Inside a robot hand's palm one part ties four fingers and a thumb to the wrist. Use x across the hand, y toward its back and z from the wrist axis. The wrist bridge has its face at y 7.35 above a ledge at z 11.5, with M2.5 screws at x -17, -8, 1 and 10 and 2 mm dowels at x -12.5 and 5.5, all at z 16.5. The finger roots are 16 mm wide, centred at x 27, 2.5, -19 and -41; their feet end at z 53, 57, 49 and 36. Their backs are at y 8.15, the last one's at 2.65. Each takes two M2 screws, 4.2 mm either side of its centre and 3 mm above its foot. The thumb's base, also at y 7.35, has M2.5 screws at (x, z) = (29.9, 35.3), (26.4, 29.3) and (22.9, 23.2). A 30 x 25 mm circuit board, with parts on its front, goes behind at (-1.5, 33.5), on M2 screws at (10.8, 23.7) and (-13.8, 43.3). The fingers' sensor leads come through from behind to its front; the thumb's comes in front. Three M2 studs that hold the palm's covers pass through at (-27.5, 39), (14.7, 53) and (-8.3, 52). The worst load is 49 N along y at z 81. Yearly need: 200.

All the faces but one lie near one plane, so the part is a plate, milled from 7075 and 3.3 mm thick. Only the last finger stands forward, and there the plate steps 5.5 mm toward the palm. An end mill can't cut a sharp inner corner, so three in the outline and six in the window, four of them beside the lands for the board's screws, have a radius of 2 mm.

The weakest place is beside the board's window, at z 23, where a thumb screw also takes its countersink. About 15 mm of width remains, so 49 N x 58 mm over 15 x 3.3² / 6 = 27 mm³ gives some 100 MPa, about a fifth of the alloy's yield.

Each finger root sits in a pocket 0.8 mm deep and 0.1 mm wider than itself, which squares it up. The middle two pockets have a wall on each side, which keeps side loads off the M2 screws. The first and last have only the inner wall, as the plate ends 1 and 1.3 mm short of the root's outer side, so an outward load there falls on the screws. They can bear it: even 49 N sideways at z 81 puts 49 x 42 / 8.4 = 245 N on each of the last finger's, or about 120 MPa over 2.07 mm², and class 4.8 steel yields in shear at some 190 MPa. The window lets the board's parts reach through. The screws for fingers, thumb and bridge go in from the back with sunk heads, so a finger can be changed without touching its neighbours. Four 6 mm holes take grommets for the fingers' sensor leads, and a groove in front takes the thumb's.

CAD program (CadQuery, mm):

```python
"""Palm frame. Carries the four finger roots in pockets, the thumb and the palm board.
Here z runs from the foot of the forearm, so the wrist axis lies at z 269"""

import cadquery as cq

BOTH = (1, -1)
CLEAR = {1.6: 1.8, 2: 2.4, 2.5: 2.9, 3: 3.4}
SINK = {1.6: 3.6, 2: 4.4, 2.5: 5.5, 3: 6.3}  # countersinks for sunk screws, ISO 15065
GROMMET = (0.9, 6, 4)
BOND = 0.02  # play of the dowels in their holes
WALL_DOWEL = (2, 6)
WRIST_Z = 269
BRIDGE_TOP = 11.5
UPSTAND_SCREW_Z = 16.5
UPSTAND_SCREW_XS = (-17, -8, 1, 10)
UPSTAND_DOWEL_XS = (-12.5, 5.5)
FRAME_FRONT, FRAME_BACK, FRAME_SEAT = 7.35, 10.65, 0.8
INNER_R = 2  # of the inner corners in the outline and the window, for an end mill
SHELL_SCREWS = ((-27.5, 308), (14.7, 322), (-8.3, 321))
LEAD_WAYS = {"index": ((20, 332), 1, [(24, 316.5)]), "middle": ((8, 339), -1, [(2.5, 319.5)]),
             "ring": ((-13.5, 331), -1, [(-20, 311.5)]), "little": ((-33, 316.5), -1, [(-36.5, 302), (-22, 299)])}
THUMB_GROOVE = (302, 10, 20.5)
PALM_BOARD = (30, 25)
PALM_BOARD_AT = (-1.5, 302.5)
PALM_BOARD_SCREW = (12.3, 9.8)
FINGERS = {"index": (27, -1, 335.5),
           "middle": (2.5, -1, 339.5),
           "ring": (-19, -1, 331.5),
           "little": (-41, -6.5, 318.5)}
ROOT_X = 8
ROOT_Y = 9.15
ROOT_FLOOR = (-13.5, -7.5)
ROOT_SCREW = (4.2, -10.5)
LEAD_GROOVE = 1.6
THUMB_AT = (32.3, -15, 299.5)
THUMB_LEAN = 30
CARRIER_SCREW_Y = -4.5
CARRIER_SCREW_XS = (-3, 4, 11)


def front(y):
    """Workplane square to y, with x and z as its coordinates; it looks toward -y."""
    return cq.Workplane("XZ", origin=(0, y, 0))


def slab(xs, ys, zs):
    """A box between two values on each axis."""
    return cq.Workplane("XY").box(*(abs(a - b) for a, b in (xs, ys, zs))).translate(tuple(sum(pair) / 2 for pair in (xs, ys, zs)))


def holes(points, d, depth):
    """Rods to cut from the back of the frame, at points in x and z."""
    return front(FRAME_BACK).pushPoints(points).circle(d / 2).extrude(depth)


def countersunk(body, points, d, depth):
    return (body.copyWorkplane(cq.Workplane("ZX"))
            .pushPoints([(z, x, y) for x, y, z in points])
            .cskHole(CLEAR[d], SINK[d], 90, depth))


THUMB_MOUNT = (cq.Location(THUMB_AT) * cq.Location((0, 0, 0), (0, 1, 0), 90 + THUMB_LEAN)
               * cq.Location((0, 0, 0), (1, 0, 0), 90))  # x down the thumb's base, here called its carrier; z out of the palm


def on_mount(x, y):
    """A point of the thumb's carrier, as x and z of the palm."""
    p = (THUMB_MOUNT * cq.Location((x, y, 0))).toTuple()[0]
    return p[0], p[2]


def root_screws():
    return [(x + s * ROOT_SCREW[0], y + ROOT_Y + FRAME_BACK - FRAME_FRONT - FRAME_SEAT, z + ROOT_SCREW[1]) for x, y, z in FINGERS.values() for s in BOTH]


def frame_screws():
    """Into the bridge, then into the thumb's carrier."""
    points = [(x, WRIST_Z + UPSTAND_SCREW_Z) for x in UPSTAND_SCREW_XS] + [on_mount(x, CARRIER_SCREW_Y) for x in CARRIER_SCREW_XS]
    return [(x, FRAME_BACK, z) for x, z in points]


def frame_dowels():
    return [(x, WRIST_Z + UPSTAND_SCREW_Z) for x in UPSTAND_DOWEL_XS]


def palm_board_screws():
    return [(PALM_BOARD_AT[0] + s * PALM_BOARD_SCREW[0], PALM_BOARD_AT[1] - s * PALM_BOARD_SCREW[1]) for s in BOTH]


def frame_grommets():
    return [corners[-1] for _, _, corners in LEAD_WAYS.values()]


foot, thick = WRIST_Z + BRIDGE_TOP, FRAME_BACK - FRAME_FRONT
little = FINGERS["little"]
step_x, step_y = little[0] + ROOT_X + 2.5, little[1] + ROOT_Y - FRAME_SEAT
tops = {name: at[2] + ROOT_FLOOR[1] + 1 for name, at in FINGERS.items()}

inner_corners = [(-21.5, 293), (-8, tops["ring"]), (14, tops["index"])]
part = (
    front(FRAME_BACK)
    .polyline([(-21.5, foot), (20, foot), on_mount(14.5, -0.8), on_mount(-7, -0.8), (34, 319), (34, tops["index"]), (14, tops["index"]), (14, tops["middle"]),
               (-8, tops["middle"]), (-8, tops["ring"]), (step_x - 2.5, tops["ring"]), (step_x - 2.5, 297), (-21.5, 293)])
    .close()
    .extrude(thick)
    .edges("|Y")
    .filter(lambda e: any(abs(e.Center().x - x) + abs(e.Center().z - z) < 0.3 for x, z in inner_corners))
    .fillet(INNER_R)
)
window = (
    front(FRAME_BACK)
    .pushPoints([PALM_BOARD_AT])
    .rect(PALM_BOARD[0] - 2, PALM_BOARD[1] - 2)
    .extrude(thick)
    .cut(front(FRAME_BACK).pushPoints(palm_board_screws()).rect(5, 5).extrude(thick))
    .edges("|Y")
    .fillet(INNER_R)
)
part = part.cut(window)

little_seat = (
    front(step_y)
    .polyline([(-47.7, tops["little"]), (-47.7, 303), (-44, 298), (step_x - 2.5, 297), (step_x, 297), (step_x, tops["little"])])
    .close()
    .extrude(-thick)
)
step = slab((step_x - 2.5, step_x), (step_y, FRAME_FRONT), (297, tops["little"]))
part = part.union(little_seat.union(step))

for x, y, z in FINGERS.values():
    pocket = (
        front(y + ROOT_Y)
        .pushPoints([(x, z + ROOT_FLOOR[0] - 2.2 + 20 / 2)])
        .rect(2 * ROOT_X + 0.1, 20)
        .extrude(FRAME_SEAT)
        .edges("|Y")
        .fillet(2.1)
    )
    part = part.cut(pocket)

part = countersunk(part, root_screws(), 2, thick)
part = countersunk(part, frame_screws(), 2.5, thick)
part = part.cut(holes(frame_dowels(), WALL_DOWEL[0] + BOND, thick))
part = part.cut(holes(palm_board_screws(), 2, thick))
part = part.cut(holes(SHELL_SCREWS, CLEAR[2], thick))
part = part.cut(holes(frame_grommets(), GROMMET[1], thick))

z, x0, x1 = THUMB_GROOVE
part = part.cut(
    front(FRAME_FRONT + LEAD_GROOVE)
    .pushPoints([((x0 + x1) / 2, z)])
    .slot2D(x1 - x0 + LEAD_GROOVE, LEAD_GROOVE)
    .extrude(LEAD_GROOVE)
)

result = part
```
